Beside a robot's elbow housing a 400 W motor turns the forearm's roll axis by a toothed belt; this part carries the motor and encloses the belt. Take the roll axis and the motor's flange plane as datums. The motor's shaft is parallel to the axis, 88 mm to the side, and its flange has a 70 mm spigot and four M5 screws on a 90 mm circle. The 9 mm belt runs 18 to 27 mm ahead of the flange plane, on a motor pulley 44 mm across. The housing's flat face is 44 mm from the axis, with 3 mm of shims on it and four M5 tapped holes, 18 by 108 mm, centred 16.5 mm ahead of the flange plane. The housing's nose blocks everything from 33.5 mm ahead. Belt pull peaks at 150 N. The fitter must see and reach the belt. Spatter, 1,000 a year.

Motor pilot and foot must stay square to each other, or the belt climbs. One block of 6061-T6, milled all over, gives that with no pattern and no welding to straighten.

The case is 33 mm deep, which just clears the nose. Its rear wall is 10 mm thick, bored 70 mm for the motor's spigot and tapped M5. The front wall only closes the belt room, so 3 mm is enough, and the pocket between them is 20 mm wide for the 9 mm belt.

The pocket is milled from the foot, 74 mm high and 69 mm deep, with 8.5 mm corners that a stout cutter can follow at that depth. Ears 10 mm thick widen the foot to 124 mm, and the four screws pass through them, outside the belt room.

A 21 × 48 mm window in the outer end lets the fitter lay the belt on its pulley and check it. Two M4 holes beside it take a lid.

The model, in build123d:

```python
"""Belt case. The origin is on the roll axis, in the motor's flange plane; x runs ahead, y toward the motor."""

import math
from typing import NamedTuple
from build123d import *

ELBOW_UP = 115
CRANK_L = 210
LINK_Y = -40
STOCK = 3  # on cast faces that are machined
PRINT_L = 25  # cores reach so far out of a casting
PRESS = 0.04  # interference of a bearing ring in a bored seat; half of it on a ground journal, a quarter for the smallest rings
PITCH = {3: 0.5, 4: 0.7, 5: 0.8, 6: 1, 8: 1.25, 10: 1.5, 12: 1.75, 16: 2}
CLEAR = {3: 3.4, 4: 4.5, 5: 5.5, 6: 6.6, 8: 9, 10: 11, 12: 13.5, 16: 18}  # ISO 273
EYE_R = 34
FORK_R, FORK_GAP, FORK_W = 30, 51, 76
FORK_Y = LINK_Y + 1.5  # the middle of the gap, which takes the spacer's flange too
PIN_D, PIN_PILOT_D = 20, 28
HOUSING_REAR, HOUSING_SIDE, HOUSING_TOP = -238, 44, 78
NOSE_X, NOSE_D, BULKHEAD_T = 50, 146, 16
LUG_Y = 43
PORT_AT = (-165, -14)
PORT_D = 72
PORT_COVER_D = 96
WINDOW_RIM_T = 22
R_GROMMET_AT = (-40, -40)
BLANKING_AT, BLANKING_D = (-86, -71, -25), 16  # a spare way for the user's leads
ELBOW_CLAMP_AT, ELBOW_CLAMP_WALL = (-146, -60, -28), 12
R_MOTOR_Y = 88
CASE_L, CASE_H, CASE_Y, CASE_EAR = 33, 92, 130, (124, 10)
CASE_SHIM_T = 3  # the belt goes on slack without it; the fitter picks from 2.7 to 3.3
CASE_FOOT_Y = HOUSING_SIDE + CASE_SHIM_T
STRUT_FOOT_Z = -56
ELBOW_BEARING, ELBOW_SEAL = (35, 62, 18), (45, 62, 7)
FRONT, REAR, LEFT, RIGHT, UP, DOWN = (1, 0, 0), (-1, 0, 0), (0, 1, 0), (0, -1, 0), (0, 0, 1), (0, 0, -1)


def on(point, normal):
    """The work plane of a face at that point, looking that way."""
    return Plane(point, (0, 1, 0) if normal[0] else (1, 0, 0), normal)


def polar(radius, angle):
    return radius * math.cos(math.radians(angle)), radius * math.sin(math.radians(angle))


def ring(circle, count, start=0):
    return tuple(polar(circle / 2, start + 360 * k / count) for k in range(count))


def grid(across, along):
    return tuple((i * across / 2, j * along / 2) for i, j in ((1, 1), (-1, 1), (-1, -1), (1, -1)))


def corners(width, height, radius, x=0, y=0):
    """The four circles that a rounded rectangle is drawn round."""
    return [(x + u, y + v, radius) for u, v in grid(width - 2 * radius, height - 2 * radius)]


def band(circles, inset=0.0, at=Plane.XY):
    """The sketch that a band takes round circles (x, y, radius), anticlockwise. A negative radius is a hollow."""
    circles = [(Vector(x, y), r - inset) for x, y, r in circles]
    normals = []
    for (a, r), (b, s) in zip(circles, circles[1:] + circles[:1]):
        normals.append((b - a).normalized().rotate(Axis.Z, -math.degrees(math.acos((r - s) / (b - a).length))))
    edges = []
    for k, (centre, r) in enumerate(circles):
        came, goes, (after, s) = normals[k - 1], normals[k], circles[(k + 1) % len(circles)]
        edges += [Edge.make_tangent_arc(centre + came * r, came.rotate(Axis.Z, 90), centre + goes * r), Edge.make_line(centre + goes * r, after + goes * s)]
    return Face(Wire(edges)).moved(at.location)


def prism(circles, at, height, draft=0.0):
    """A band extruded from a plane."""
    with BuildPart() as solid:
        if draft:
            loft([band(circles, 0, at), band(circles, abs(height) * math.tan(math.radians(draft)), at.offset(height))], ruled=True)
        else:
            extrude(band(circles, 0, at), height, dir=at.z_dir)
    return solid.part


def spun(points, at=Plane.XY):
    """A profile of (diameter, height) or (diameter, height, corner radius), revolved about the plane's normal."""
    with BuildPart() as solid:
        with BuildSketch(Plane(at.origin, at.x_dir, -at.y_dir)) as profile:
            Polygon(*[(p[0] / 2, p[1]) for p in points], align=None)
            for d, z, radius in [p for p in points if len(p) == 3]:
                fillet(profile.vertices().sort_by_distance((d / 2, z, 0))[0], radius)
        revolve(axis=Axis(at.origin, at.z_dir))
    return solid.part


def rod(at, d, z0, z1, draft=0.0):
    """A cylinder on the plane's normal, d at z0; with draft it narrows toward z1."""
    return spun([(0, z0), (d, z0), (d - 2 * abs(z1 - z0) * math.tan(math.radians(draft)), z1), (0, z1)], at)


class Seat(NamedTuple):
    """A round face or recess, machined to depth under a plane. Within the diameter "open" there is no floor to cut."""
    at: Plane
    d: float
    depth: float = 0
    open: float = 0
    lead: float = 0
    over: float = STOCK + 1

    def solids(self):
        mouth = [(self.d, -self.lead), (self.d + 2 * self.lead, 0), (self.d, 0)] if self.lead else []
        return spun([(0, -self.depth), (self.d, -self.depth), *mouth, (self.d, self.over), (0, self.over)], self.at).solids()

    def core(self, through=False, out=PRINT_L):
        """The recess as it is cast."""
        return rod(self.at, self.d - 2 * STOCK, -self.depth + (-STOCK - 1 if through else STOCK), out)


class Flat(NamedTuple):
    """An oblong face or pocket, milled to depth under a plane."""
    at: Plane
    width: float
    height: float
    depth: float = 0
    radius: float = 10
    over: float = STOCK + 1
    open: tuple = (0, 0)

    def solids(self):
        return prism(corners(self.width, self.height, self.radius), self.at.offset(-self.depth), self.depth + self.over).solids()

    def core(self):
        """The pocket as it is cast."""
        return prism(corners(self.width - 2 * STOCK, self.height - 2 * STOCK, self.radius - STOCK), self.at.offset(STOCK - self.depth), self.depth + STOCK)


class Holes(NamedTuple):
    """A pattern of holes. kind: "tap" or "clear" for a screw of that size; "drill" or "ream" to that size. sink: a counterbore's diameter and depth."""
    at: Plane
    spots: tuple
    size: float
    depth: float
    kind: str = "tap"
    through: bool = False
    sink: tuple = ()
    fine: float = 0

    @property
    def pitch(self):
        return self.fine or PITCH[self.size]

    @property
    def d(self):
        return CLEAR[self.size] if self.kind == "clear" else self.size

    @property
    def drill(self):
        return round(self.size - self.pitch + 0.001, 1) if self.kind == "tap" else round(self.d - (0.2 if self.d < 13 else 0.5) * (self.kind == "ream"), 1)

    @property
    def full(self):
        """How deep tap or reamer goes."""
        return self.depth + self.through * (2.2 * self.pitch if self.kind == "tap" else 0.5)

    @property
    def drilled(self):
        """How deep the drill's full diameter goes."""
        return self.full + (2 * self.pitch if self.kind == "tap" else self.kind == "ream")

    @property
    def tip(self):
        return self.drilled + 0.3 * self.drill

    def places(self, rise=0):
        return [self.at.location * Pos(x, y, rise) for x, y in self.spots]

    def radial_places(self):
        """The places, each with its x pointing away from the pattern's middle."""
        return [place * Rot(0, 0, math.degrees(math.atan2(y, x))) for place, (x, y) in zip(self.places(), self.spots)]

    def solids(self):
        mouth = [(self.sink[0], -self.sink[1]), (self.sink[0], 1)] if self.sink else []
        steps = [(0, -self.tip), (self.drill, -self.drilled), *([(self.drill, -self.full), (self.d, -self.full)] if self.drill != self.d else [])]
        one = spun([*steps, (self.d, -self.sink[1] if self.sink else 1), *mouth, (0, 1)])
        return [one.solid().moved(place) for place in self.places()]

    def mate(self, thickness, at=None, sink=()):
        """The clearance holes of the piece that is screwed on: a plate on z = 0, unless its face is given."""
        return Holes(at or on((0, 0, thickness), UP), self.spots, self.size, thickness, "clear", True, sink)

    def threads(self):
        return [{"male": False, "d": self.size, "pitch": self.pitch, "from": list(a.position), "to": list(b.position)} for a, b in zip(self.places(), self.places(-self.depth))]


def machine(*features):
    """Takes the features out of the piece that is being built."""
    add([solid for feature in features for solid in feature.solids()], mode=Mode.SUBTRACT, clean=False)


class Motor(NamedTuple):
    """An AC servo motor: flange face on z = 0, shaft toward +z, sockets on +y."""
    frame: float
    diagonal: float
    flange_t: float
    circle: float
    screw: int
    spigot: float
    shaft: int
    collar: float
    shaft_l: float
    stator_l: float
    brake_l: float
    encoder: tuple
    plugs: tuple  # power, encoder
    end_screw: int = 0

    @property
    def spots(self):
        return ring(self.circle, 4, 45)

    def socket(self, encoder=False):
        """The mouth of the power or encoder socket, which looks toward the flange."""
        size, end = self.plugs[encoder][0], -self.stator_l - self.brake_l
        return Pos(0.7 * size * (-1 if encoder else 1), self.frame / 2 + 0.65 * size, end - 2 if encoder else end + min(size + 4, self.brake_l - 1))


WRIST_PLUG = (14, 20, 12, 1)
WRIST_ENCODER_PLUG = (10, 20, 8, 1)
R_MOTOR = Motor(80, 80, 8, 90, 5, 70, 14, 6, 27, 68, 32, (70, 24), (WRIST_PLUG, WRIST_ENCODER_PLUG))


class WaveGear(NamedTuple):
    """A strain wave unit along z, its output toward +z; z = 0 is the face that it is bolted on."""
    ratio: int
    cup: float
    rear: tuple  # diameter, z
    flange: tuple  # diameter, from, to
    front: tuple  # diameter, z
    output: tuple  # diameter, z
    hub: float  # z at which the output hub and its bearing begin
    bearing: tuple  # crossed roller; the R set has none
    shaft: tuple  # diameter, bore, z of its shoulder, z of its end
    fixing: tuple  # spots, screw
    driving: tuple  # spots, screw, depth
    teeth: float  # z at which the splines begin
    input_bearing: tuple  # one in the case, one in the output hub
    snout: tuple = ()  # diameter, z; it carries the first of them out to the load

    @property
    def start(self):
        return (self.snout or self.rear)[1]


R_GEAR = WaveGear(50, 82, (80, -8), (110, 0, 14), (88, 21), (68, 42), 18, (), (45, 36, -12, -32), (ring(100, 8, 22.5), 5), (ring(54, 9, 20), 6, 12), 3, (45, 58, 7))
CENTRE = ((0, 0),)


def fork_cuts(x, z):
    """The two ears that hold a link pin."""
    head, nut = on((x, LINK_Y - FORK_W / 2, z), RIGHT), on((x, LINK_Y + FORK_W / 2, z), LEFT)
    return {
        "head face": Seat(head, 42),
        "pin bore": Holes(head, CENTRE, PIN_D, FORK_W + STOCK, "ream", True),
        "pilot bore": Seat(head, PIN_PILOT_D, 20, 0, 0.5, 1),
        "nut face": Seat(nut, 42),
    }


NOSE_FACE = on((NOSE_X, 0, 0), FRONT)
PORT_FACE = on((PORT_AT[0], HOUSING_SIDE, PORT_AT[1]), LEFT)
CASE_FACE = on((CASE_L / 2, HOUSING_SIDE, 0), LEFT)
BOOM_PAD, STRUT_PAD = on((7, 0, HOUSING_TOP), UP), on((HOUSING_REAR, 0, STRUT_FOOT_Z + 16), REAR)
LUG_DEPTH = ELBOW_BEARING[2] + ELBOW_SEAL[2] + 1


def lug_cuts(name, side):
    lug = on((0, side * LUG_Y, -ELBOW_UP), (0, side, 0))
    return {
        f"{name} lug": Seat(lug, 84, over=3),
        f"{name} bearing seat": Seat(lug, ELBOW_BEARING[1] - PRESS, LUG_DEPTH, 0, 0.5, 1),
        f"{name} relief": Seat(lug.offset(-LUG_DEPTH), 54, 1, over=1),
    }


HOUSING_CUTS = {
    "nose": Seat(NOSE_FACE, NOSE_D + 6, open=70),
    "reducer pilot": Seat(NOSE_FACE, R_GEAR.rear[0], BULKHEAD_T + 1, 60, 0.5, 1),
    "reducer screws": Holes(NOSE_FACE, *R_GEAR.fixing, 12.5),
    "roll housing screws": Holes(NOSE_FACE, tuple(spot for k, spot in enumerate(ring(130, 16)) if k % 4), 5, 12.5),
    **lug_cuts("left", 1), **lug_cuts("right", -1),
    **fork_cuts(-CRANK_L, -ELBOW_UP),
    "fork": Flat(on((-CRANK_L + 5, FORK_Y, -ELBOW_UP - FORK_R), DOWN), 136, FORK_GAP, FORK_R + EYE_R + 4, over=3),
    "case face": Flat(CASE_FACE, CASE_L + 1, 146, radius=8),
    "belt window": Flat(on((21, HOUSING_SIDE, 0), LEFT), 18, 70, WINDOW_RIM_T + 2, 8, 1),  # leaves a land of 2 for the case's front wall
    "case screws": Holes(CASE_FACE, grid(18, 108), 5, 14),
    "port face": Seat(PORT_FACE, PORT_COVER_D + 8, open=PORT_D - 4),
    "port screws": Holes(PORT_FACE, ring(84, 4, 45), 4, 8),
    "grommet hole": Holes(on((R_GROMMET_AT[0], HOUSING_SIDE - 2, R_GROMMET_AT[1]), LEFT), CENTRE, 16, 10, "drill", True, (24, 1)),
    "spare hole": Holes(on(BLANKING_AT, RIGHT), CENTRE, BLANKING_D, 11, "drill", True, (24, 1.5)),
    "clamp screw": Holes(on(ELBOW_CLAMP_AT, RIGHT).offset(ELBOW_CLAMP_WALL), CENTRE, 5, ELBOW_CLAMP_WALL, through=True, sink=(12, 2)),
    "boom pad": Flat(BOOM_PAD, 70, 76),
    "boom screws": Holes(BOOM_PAD, grid(30, 36), 8, 17, through=True),
    "strut pad": Flat(on((HOUSING_REAR, -5, -32), REAR), 104, 76),
    "strut screws": Holes(STRUT_PAD, ((10, 0), (-10, 0)), 6, 10, through=True),
}
R_MOTOR_FACE, CASE_END = on((0, R_MOTOR_Y, 0), REAR), on((20, CASE_Y, 0), LEFT)
CASE_CUTS = {
    "belt pocket": Flat(on((CASE_END.origin.X, CASE_FOOT_Y, 0), RIGHT), 20, 74, 69, 8.5, 1),
    "window": Flat(CASE_END, 21, 48, 15, over=1),  # to lay the belt on its pulley and to check it
    "lid screws": Holes(CASE_END, ((0, 30), (0, -30)), 4, 8),
    "screws": HOUSING_CUTS["case screws"].mate(CASE_EAR[1], on(CASE_FACE.offset(CASE_SHIM_T).origin, RIGHT)),
    "motor pilot": Seat(R_MOTOR_FACE, R_MOTOR.spigot, 11, 0, 0.5, 1),
    "motor screws": Holes(R_MOTOR_FACE, R_MOTOR.spots, R_MOTOR.screw, 10),
}


def belt_case_outline():
    with BuildSketch(Plane.YZ) as outline:
        with Locations((CASE_FOOT_Y, 0)):
            Rectangle(CASE_Y - CASE_FOOT_Y, CASE_H, align=(Align.MIN, Align.CENTER))
            Rectangle(CASE_EAR[1], CASE_EAR[0], align=(Align.MIN, Align.CENTER))
        fillet(outline.vertices().group_by(Axis.X)[-1], 10)
    return outline.sketch


def motor_socket(motor, encoder):
    """Adds an angled socket to the motor part that is being built."""
    size, _, thread, _ = motor.plugs[encoder]
    mouth = Plane(motor.socket(encoder))
    reach = mouth.origin.Y - (0.4 * motor.encoder[0] if encoder else motor.frame / 2 - 3)
    add(prism(corners(size + 2, reach + size / 2 + 1, size / 4, 0, (size / 2 + 1 - reach) / 2), mouth, -min(size + 2, motor.brake_l - 4)))
    add(rod(mouth, thread, 0, -0.45 * size), mode=Mode.SUBTRACT)


def encoder(motor):
    (d, length), end = motor.encoder, Plane.XY.offset(-motor.stator_l - motor.brake_l)
    with BuildPart() as part:
        add(spun([(0.7 * d, 0), (d, 0), (0.96 * d, -length, d / 10), (0, -length), (0, -0.6 * length), (0.7 * d, -0.6 * length)], end))
        motor_socket(motor, True)
    return part.part


def rise(z):
    return Pos(0, 0, z)


with BuildPart() as piece:
    extrude(belt_case_outline(), CASE_L)
    machine(*CASE_CUTS.values())

result = piece.part
```
